- Closes the back of a joint servo and carries the free-running side of a fork.
- Datum: x across, y up from the underside, z forward from mid-body; this part lies behind z = −5.
- Case rim at z = −5: 24.7 × 45.2 mm. Four tongues on it, 2.2 × 1 mm, reach 1 mm into the cover at (±7, 1.65) and (±6.05, 43.55) and locate it with 0.05 mm of play. Case screws, 2 mm, thread in here: at (±9.3, 42.3) to z = −10.9, and at (±10.25, 2.3) to z = −9.5.
- Frame screws, 2 mm tapping, enter 4.5 mm from z = −16.3 at (±10.25, 26.8) and (±10.25, 2.3).
- Motor, axis (0, 10.5): flat can 20 × 15 mm to z = −15, with a 6 mm boss to z = −16.4.
- Two bus sockets, together 19.8 × 4.9 mm, centred at (0, 21.25); plugs pull on the board, 21.6 mm wide, whose rear face is at z = −5. The board's lamp shows through the top of the cover's rear face at x = 0.
- Fork disc, 19.7 mm across, bore 6.1 mm, turns about (0, 35.1) between z = −14.75 and −18.5 under a 3 mm tapping screw; 12 N.
- Dry room; 30,000 a year.

The cover must take screw threads from both sides and give a disc something to turn on. PA6-GF30 does both without inserts, and moulding makes the boss, window and pilots in one shot.

The disc runs on a boss 6 mm across and 4 mm high, with a 2.4 mm hole 6 mm deep for its screw. A shallow ring in the shoulder at its foot is the thrust face.

The pilots for the case and frame screws are 1.6 mm. The lower frame screws share their axis with the lower case screws. With 4.5 mm of screw the points stay 2.3 mm apart.

A hump over the motor reaches back to z = −18, which leaves 0.4 mm behind its tail. The window is 20.8 mm wide for both sockets. Two inner ribs stand 0.1 mm over the board's edges and take the pull of a plug. Walls are about 1.1 mm, and the inside follows the outside in steps to keep them even.

CAD program (build123d, mm):

```python
"""Rear cover."""

from functools import cache
from math import cos, pi, radians, sin, tan
from build123d import *

WIDTH, HEIGHT = 24.7, 45.2
TOP_CHAMFER, TOP_BLEND, BOTTOM_RADIUS = 2.8, 1.5, 2.2
REAR_SEAM, REAR_FACE, REAR_RAIL, REAR_HUMP = -5, -14.5, -16.3, -18
DRAFT, MIDDLE_DRAFT, RAIL_SLOPE = 1, 0.6, 22
WALL = 1.1
TONGUE = (2.2, 1, 1)
OUTPUT, MOTOR = (0, 35.1), (0, 10.5)
RAIL_END, DISC_CLEARANCE = 29.7, 10.75
TICK_WIDTH, TICK_DEPTH, TICK_FROM, TOP_TICK_FROM = 0.6, 0.15, 8.9, 9.3
SIDE_TICKS, LOWER_TICKS = (0, 180), (225, 270, 315)
MOUNT_X = 20.5 / 2
MOUNT_TOP = 26.8
MOUNT_REAR = 2.3
PILOT, PILOT_MOUTH, BULGE_FOOT, BULGE_TOP = 1.6, 1.9, 3.6, 3.2
MOUNT_DEPTH_REAR = 5
TOP_SCREWS = [(side * 9.3, 42.3) for side in (1, -1)]
BOTTOM_SCREWS = [(side * MOUNT_X, MOUNT_REAR) for side in (1, -1)]
TOP_MOUNTS = [(side * MOUNT_X, MOUNT_TOP) for side in (1, -1)]
SCREW_HOLE = 2.2
SCREW_BOSS = 2.1
PILOT_DEPTH = 7.5
SHOULDER_D, SHOULDER_HEIGHT, THRUST_RING, THRUST_RING_DEPTH = 9.8, 0.3, 7.9, 0.05
BOSS_D, BOSS_END, BOSS_HOLE, BOSS_MOUTH = 6, -18.5, 2.4, 3
BOSS_HOLE_DEPTH = 6
EAR_X, EAR_ARC = 6.4, 11.1
WINDOW_WIDTH, WINDOW_BOTTOM, WINDOW_TOP, SILL = 20.8, 18.9, 23.8, 0.8
NOTCH_WIDTH, NOTCH_BOTTOM, NOTCH_DEPTH, NOTCH_STEP = 2.4, 40.4, 2.5, (0.8, 0.6)
HUMP_WIDTH, HUMP_BOTTOM, HUMP_TOP, HUMP_LEAN = 18, 5.4, 15.5, 0.15
HUMP_RECESS, DIMPLE_D, DIMPLE_DEPTH, PIP_D = (11.8, 6, 0.12), 2.4, 0.4, 1
MOTOR_FACE = 5
RIB = 0.9
FLOOR_BLEND = 0.25
END_PLAY = 0.1
CAN_LENGTH = 20
EDGE = 0.1


def polar(start, radius, angle):
    return start[0] + radius * cos(radians(angle)), start[1] + radius * sin(radians(angle))


BOARD_WIDTH = 21.6
BOARD_STOP = (BOARD_WIDTH / 2 - 0.35, 28.5)
UP = (Align.CENTER, Align.CENTER, Align.MIN)


def level(z):
    return Plane.XY.offset(z)


def slope(height, angle):
    return abs(height) * tan(radians(angle))


def outline(z, inset=0, below=None):
    """The case's outline at level z, set in by inset, and cut off at the height below."""
    x, top, corner = WIDTH / 2 - inset, HEIGHT - inset, TOP_CHAMFER - inset * (1 - tan(pi / 8))
    with BuildSketch(level(z)) as sketch:
        Polygon((-x, inset), (x, inset), (x, top - corner), (x - corner, top), (corner - x, top), (-x, top - corner), align=None)
        fillet(sketch.vertices().filter_by_position(Axis.Y, HEIGHT / 2, HEIGHT), TOP_BLEND - inset)
        fillet(sketch.vertices().filter_by_position(Axis.Y, 0, HEIGHT / 2), BOTTOM_RADIUS - inset)
        if below:
            with Locations((0, below)):
                Rectangle(2 * WIDTH, HEIGHT, align=(Align.CENTER, Align.MIN), mode=Mode.SUBTRACT)
    return sketch.sketch


def mirrored(z, half):
    """A shape that is symmetric about X = 0, from its right half as (x, y, corner radius), going up."""
    corners = [*half, *[(-x, y, r) for x, y, r in reversed(half)]]
    with BuildSketch(level(z)) as sketch:
        Polygon(*[corner[:2] for corner in corners], align=None)
        for x, y, r in corners:
            if r:
                fillet(sketch.vertices().sort_by_distance((x, y, 0))[0], r)
    return sketch.sketch


def drafted(sketch, to, angle, parting=None):
    """The sketch extruded to a level, narrowing by the draft angle away from the parting level."""
    start = sketch.face().center().Z
    parting = start if parting is None else parting
    with BuildPart() as prism:
        extrude(sketch, to - start, dir=(0, 0, 1))
        walls = prism.faces() - prism.faces().filter_by(Plane.XY)
        draft(walls, Plane((0, 0, parting), z_dir=(0, 0, to - parting)), angle)
    return prism.part


def room(half, start, to, parting, angle=DRAFT, last=False):
    """Hollows one step of a shell; the last step's floor is blended into its walls."""
    with BuildPart(mode=Mode.PRIVATE) as core:
        add(drafted(mirrored(start, half), to, angle, parting))
        if last:
            fillet(core.faces().sort_by(Axis.Z)[-1 if to > start else 0].edges(), FLOOR_BLEND)
    add(core.part, mode=Mode.SUBTRACT)


def foot(inset, top=MOUNT_REAR + SCREW_BOSS, pad=False, reach=SCREW_BOSS):
    """The lower corners of a room, round the block of the lower case screw; pad is for the case, which carries the tongues, and is not used here."""
    x, floor = MOUNT_X - reach, inset + WALL
    long, thick = TONGUE[0] + 0.3, TONGUE[1] + 0.1
    start = [(x - long, floor, 0.3), (x - long, floor + thick, 0.5), (x, floor + thick, 0.3)] if pad else [(x, floor, 0.4)]
    return start + [(x, top, 1.5), (WIDTH / 2 - inset - WALL, top, 0.5)]


def head(inset, pad=False):
    """The upper corners of a room, likewise."""
    (x, y), roof = (v - SCREW_BOSS for v in TOP_SCREWS[0]), HEIGHT - inset - WALL
    long, thick = TONGUE[0] + 0.3, TONGUE[1] + 0.1
    end = [(x, roof - thick, 0.3), (x - long, roof - thick, 0.5), (x - long, roof, 0.3)] if pad else [(x, roof, 0.4)]
    return [(WIDTH / 2 - inset - WALL, y, 0.5), (x, y, 2)] + end


def block(wall_x, at, reach, radius):
    """The corners of a room round a boss or rib that stands out from its side wall."""
    (x, y), blend = at, min(radius, 0.4)
    return [(wall_x, y - reach, blend), (x - reach, y - reach, radius), (x - reach, y + reach, radius), (wall_x, y + reach, blend)]


def plate(z, width, bottom, top):
    with BuildSketch(level(z)) as sketch:
        with Locations((0, (bottom + top) / 2)):
            Rectangle(width, top - bottom)
    return sketch.sketch


def rounds(places, z0, z1, d0, d1=None, mode=Mode.ADD):
    """A round boss or hole at each place, from level z0 to z1; with d1 it tapers."""
    with Locations(*[(*place, min(z0, z1)) for place in places]):
        if d1 is None:
            Cylinder(d0 / 2, abs(z1 - z0), align=UP, mode=mode)
        else:
            low, high = (d0, d1) if z0 < z1 else (d1, d0)
            Cone(low / 2, high / 2, abs(z1 - z0), align=UP, mode=mode)


def post(places, root, tip, d):
    """A moulded boss, d across at its tip, with draft."""
    rounds(places, tip, root, d, d + 2 * slope(tip - root, DRAFT))


def hole(places, mouth, bottom, d, lead=None):
    """A straight hole; lead is the diameter of the chamfer at its mouth."""
    rounds(places, mouth, bottom, d, mode=Mode.SUBTRACT)
    if lead:
        rounds(places, mouth, mouth + (lead - d) / 2 * (1 if bottom > mouth else -1), lead, d, Mode.SUBTRACT)


def ticks(z, angles):
    """Index marks for the disc: out to the case's sides and top, and down to the edge of the disc's room."""
    with BuildSketch(level(z)) as sketch:
        for angle in angles:
            start = TOP_TICK_FROM if angle == 90 else TICK_FROM
            end = DISC_CLEARANCE - 0.1 if angle in LOWER_TICKS else WIDTH / 2 + 1
            with Locations(polar(OUTPUT, (start + end) / 2, angle)):
                RectangleRounded(end - start, TICK_WIDTH, TICK_WIDTH / 3, rotation=angle)
    return sketch.sketch


@cache
def rear_skin():
    """The rear cover from outside, before it is hollowed."""
    face_inset = slope(REAR_FACE - REAR_SEAM, DRAFT)
    with BuildPart() as rails:
        add(drafted(outline(REAR_FACE, face_inset, RAIL_END), REAR_RAIL, RAIL_SLOPE))
        rounds(TOP_MOUNTS + BOTTOM_SCREWS, REAR_FACE, REAR_RAIL, BULGE_FOOT, BULGE_TOP)
        rounds([OUTPUT], REAR_FACE, REAR_RAIL, 2 * DISC_CLEARANCE, 2 * EAR_ARC, Mode.SUBTRACT)
        extrude(plate(REAR_FACE, 2 * EAR_X, WINDOW_BOTTOM, RAIL_END), REAR_RAIL - REAR_FACE, mode=Mode.SUBTRACT)
    with BuildPart() as skin:
        add(drafted(outline(REAR_SEAM), REAR_FACE, DRAFT))
        extrude(ticks(REAR_FACE, SIDE_TICKS + LOWER_TICKS), TICK_DEPTH / 2, mode=Mode.SUBTRACT)
        add(rails.part)
        # hump over the motor's tail
        loft([plate(REAR_RAIL, HUMP_WIDTH, HUMP_BOTTOM, WINDOW_BOTTOM), plate(REAR_HUMP, HUMP_WIDTH - 2 * HUMP_LEAN, HUMP_BOTTOM + HUMP_LEAN, HUMP_TOP)], ruled=True)
        with BuildSketch(level(REAR_HUMP)):
            with Locations(MOTOR):
                RectangleRounded(*HUMP_RECESS[:2], 0.4)
        extrude(amount=HUMP_RECESS[2], mode=Mode.SUBTRACT)
        rounds([MOTOR], REAR_HUMP, REAR_HUMP + DIMPLE_DEPTH, DIMPLE_D, DIMPLE_D - 0.4, Mode.SUBTRACT)
        rounds([MOTOR], REAR_HUMP + DIMPLE_DEPTH, REAR_HUMP + HUMP_RECESS[2], PIP_D, PIP_D - 0.3)
        # idler boss
        rounds([OUTPUT], REAR_FACE, REAR_FACE - SHOULDER_HEIGHT, SHOULDER_D, SHOULDER_D - 0.2)
        hole([OUTPUT], REAR_FACE - SHOULDER_HEIGHT, REAR_FACE - SHOULDER_HEIGHT + THRUST_RING_DEPTH, THRUST_RING)
        rounds([OUTPUT], REAR_FACE, BOSS_END, BOSS_D, BOSS_D - 2 * slope(BOSS_END - REAR_FACE, MIDDLE_DRAFT))
        chamfer(skin.faces().sort_by(Axis.Z)[0].edges(), EDGE)
        hole([OUTPUT], BOSS_END, BOSS_END + BOSS_HOLE_DEPTH, BOSS_HOLE, BOSS_MOUTH)
        hole(TOP_MOUNTS + BOTTOM_SCREWS, REAR_RAIL, REAR_RAIL + MOUNT_DEPTH_REAR, PILOT, PILOT_MOUTH)
        # socket window and lamp notch
        extrude(plate(REAR_RAIL, WINDOW_WIDTH, WINDOW_BOTTOM, WINDOW_TOP), REAR_FACE + WALL - REAR_RAIL, mode=Mode.SUBTRACT)
        extrude(plate(REAR_FACE, NOTCH_WIDTH, NOTCH_BOTTOM, HEIGHT + 1), NOTCH_STEP[1], mode=Mode.SUBTRACT)
        extrude(plate(REAR_FACE, NOTCH_WIDTH, NOTCH_BOTTOM + NOTCH_STEP[0], HEIGHT + 1), NOTCH_DEPTH, mode=Mode.SUBTRACT)
    return skin.part


ceiling, shelf = REAR_FACE + WALL, REAR_RAIL + MOUNT_DEPTH_REAR + 1
side, cheek, sill = WIDTH / 2 - WALL, WINDOW_WIDTH / 2 + 0.2, WINDOW_BOTTOM - SILL + 0.1
tail, hump = MOTOR_FACE - CAN_LENGTH - 0.2, HUMP_WIDTH / 2 - WALL + 0.2
cheeks = [(side, sill - 1, 0), (cheek, sill - 1, 0)] + block(cheek, TOP_MOUNTS[0], SCREW_BOSS, 1.5)[:3] + block(side, TOP_MOUNTS[0], SCREW_BOSS, 1.5)[3:]
with BuildPart() as cover:
    add(rear_skin())
    # room for the board's parts and the motor's tail, in steps that follow the outside
    # two ribs stand over the board's edges above the sockets, and take the pull of a plug
    room(foot(0) + head(0), REAR_SEAM, REAR_SEAM - END_PLAY, REAR_SEAM)
    room(foot(0) + block(side, BOARD_STOP, RIB / 2, 0.3) + head(0), REAR_SEAM - END_PLAY, shelf, REAR_SEAM)
    room(foot(0) + cheeks + head(0), shelf, ceiling, REAR_SEAM)
    room(foot(0) + cheeks[:2] + [(cheek, sill + 0.1, 0.4)], ceiling, tail, REAR_SEAM)
    room([(hump, HUMP_BOTTOM + WALL - 0.2, 0.7), (hump, HUMP_TOP, 0.7)], tail, REAR_HUMP + WALL + 0.1, REAR_SEAM, last=True)
    # the idler screw's hole ends in a low boss inside
    post([OUTPUT], ceiling, BOSS_END + BOSS_HOLE_DEPTH + 1, BOSS_HOLE + 2)
    hole([OUTPUT], ceiling, BOSS_END + BOSS_HOLE_DEPTH, BOSS_HOLE)
    hole(TOP_SCREWS, REAR_SEAM, REAR_SEAM - PILOT_DEPTH, PILOT, SCREW_HOLE)
    hole(BOTTOM_SCREWS, REAR_SEAM, REAR_RAIL + MOUNT_DEPTH_REAR, PILOT, SCREW_HOLE)

result = cover.part
```
